The screw presenter of a fastening robot is built up on this base and then set on the machine's deck. Datum: middle of the width, outer face of the front cover, underside.

- Deck threads M4 at x = ±45, y = -6 and 188. The robot's head can't move fore and aft, so the pick-up point must be adjustable by 2 mm each way in y.
- Held by M4 screws from below: disc unit (±18, 45), vibrator (0, 60) and (0, 80), hopper (±12, 102). Nothing may stand out below.
- Held from above: drum bulkhead, M4 at (±22, 168); sensor, M3 at (7.2, 11.5) and (7.2, 28.5).
- All of these stand at z = 6.
- Side walls lie at x = ±58.5, with M3 screws at y = 40 and 140, z = 3; covers end at y = 182.
- Presenter about 3 kg, with a small vibrator. 300 a year.

Everything that must line up with the pick-up point stands on this one plate, so I mill it from 6061: flat, with all holes placed in one program.

It is 117 wide, which lets the side walls lie against its edges. The 6 mm thickness set by the units above also takes an M3 thread in the edge, with 1.5 of metal above and below. Screws from below are countersunk. An M4 countersink goes 2.3 deep, so the underside stays flat on the deck and more than half the thickness remains. Bulkhead and sensor get threads through the plate.

The plate runs 12 past the covers at each end, so the four deck screws can be reached with the presenter closed. Their holes are slots along y with 4 mm between centres, giving the 2 mm each way. No slot is needed across, because the head can be taught that direction.

CAD program (build123d, mm):

```python
"""Feeder base."""

from build123d import *

DOWN = (0, 0, -1)
CUT = Mode.SUBTRACT
SIDES = (-1, 1)


def grid(xs, ys, zs):
    return [(x, y, z) for x in xs for y in ys for z in zs]


def pair(half, middle=0):
    return (middle - half, middle + half)


PITCH = {2.5: 0.45, 3: 0.5, 4: 0.7, 5: 0.8, 6: 1, 8: 1.25, 10: 1.5}
CLEAR = {2.5: 2.9, 3: 3.4, 4: 4.5, 5: 5.5, 6: 6.6, 8: 9}
COUNTERBORE = {2.5: 5, 3: 6, 4: 8, 5: 10, 8: 14}
COUNTERSINK = {3: 6.8, 4: 9.1, 5: 11.3}
SENSOR_P = 8.5
FEEDER_X = 58.5
FEEDER_L = 182
FEEDER_BASE = 6
DISC_Y = 20
FEEDER_SIDE_SCREW_Y, FEEDER_FEET = (40, 140), grid(pair(45), (-6, FEEDER_L + 6), [FEEDER_BASE])
DISC_POSTS = [(-18, 45), (18, 45)]
VANE_SENSOR_X = 7.2
VIBRATOR_Y = 70
HOPPER_SCREWS, BULKHEAD_SCREWS = [(-12, 102), (12, 102)], [(-22, 168), (22, 168)]


def patch(u, v, radius=0, mode=Mode.ADD):
    """A rectangle between limits, in a sketch."""
    with Locations((sum(u) / 2, sum(v) / 2)):
        if radius:
            RectangleRounded(abs(u[1] - u[0]), abs(v[1] - v[0]), radius, mode=mode)
        else:
            Rectangle(abs(u[1] - u[0]), abs(v[1] - v[0]), mode=mode)


def outline(corners, mode=Mode.ADD):
    """A polygon in a sketch; a corner's third number is its radius."""
    with BuildSketch() as shape:
        area = sum(a[0] * b[1] - b[0] * a[1] for a, b in zip(corners, [*corners[1:], corners[0]]))
        Polygon(*[c[:2] for c in (corners if area > 0 else corners[::-1])], align=None)
        for u, v, radius in [c for c in corners if len(c) > 2]:
            fillet(shape.vertices().sort_by_distance((u, v, 0))[0], radius)
    add(shape.sketch, mode=mode)


def turned(profile):
    """A solid of revolution about z from (radius, z) corners."""
    with BuildPart() as part:
        with BuildSketch(Plane.XZ):
            outline(profile)
        revolve(axis=Axis.Z)
    return part.part


def hole(points, way, d, depth, kind="drill", blind=False, head=None, sink=0, pitch=None):
    """Holes that open toward way. kind: drill, ream, bore or tap; head: a counterbore's diameter and depth; sink: the diameter of a 90 degree countersink."""
    r, top = d / 2, 0
    profile = [(0, 0)]
    if head:
        profile, top = [(0, 1), (head[0] / 2, 1), (head[0] / 2, -head[1])], -head[1]
    profile += [(sink / 2, top), (r, top - sink / 2 + r)] if sink else [(r, top)]
    profile.append((r, -depth))
    if blind and kind == "tap":  # the tap drill runs three pitches on
        pitch = pitch or PITCH[d]
        r, depth = (d - pitch) / 2, depth + 3 * pitch
        profile += [(r, 3 * pitch - depth), (r, -depth)]
    profile.append((0, -depth - (0.3 * 2 * r if blind and kind != "bore" else 0)))
    with Locations(*[Plane(p, z_dir=way) for p in points]):
        add(turned(profile), mode=CUT)


def clearance(points, way, m, depth, head=0, sunk=False):
    hole(points, way, CLEAR[m], depth, head=(COUNTERBORE[m], head) if head else None, sink=COUNTERSINK[m] * sunk if sunk else 0)


def tapped(points, way, m, depth, blind=False, pitch=None):
    hole(points, way, m, depth, "tap", blind, pitch=pitch)


def at_z(points, z, middle=(0, 0)):
    return [(p[0] + middle[0], p[1] + middle[1], z) for p in points]


with BuildPart() as part:
    with BuildSketch():
        patch(pair(FEEDER_X), (-12, FEEDER_L + 12), 3)
        with Locations(*[p[:2] for p in FEEDER_FEET]):  # it slides to bring the pick-up point under the bit
            SlotCenterToCenter(4, CLEAR[4], rotation=90, mode=CUT)
    extrude(amount=FEEDER_BASE)
    clearance(at_z(DISC_POSTS + HOPPER_SCREWS + [(0, y) for y in pair(10, VIBRATOR_Y)], 0), DOWN, 4, FEEDER_BASE, sunk=True)
    tapped(at_z(BULKHEAD_SCREWS, 0), DOWN, 4, FEEDER_BASE)
    tapped(grid([VANE_SENSOR_X], pair(SENSOR_P, DISC_Y), [0]), DOWN, 3, FEEDER_BASE)
    for s in SIDES:
        tapped(grid([s * FEEDER_X], FEEDER_SIDE_SCREW_Y, [FEEDER_BASE / 2]), (s, 0, 0), 3, 6, True)

result = part.part
```
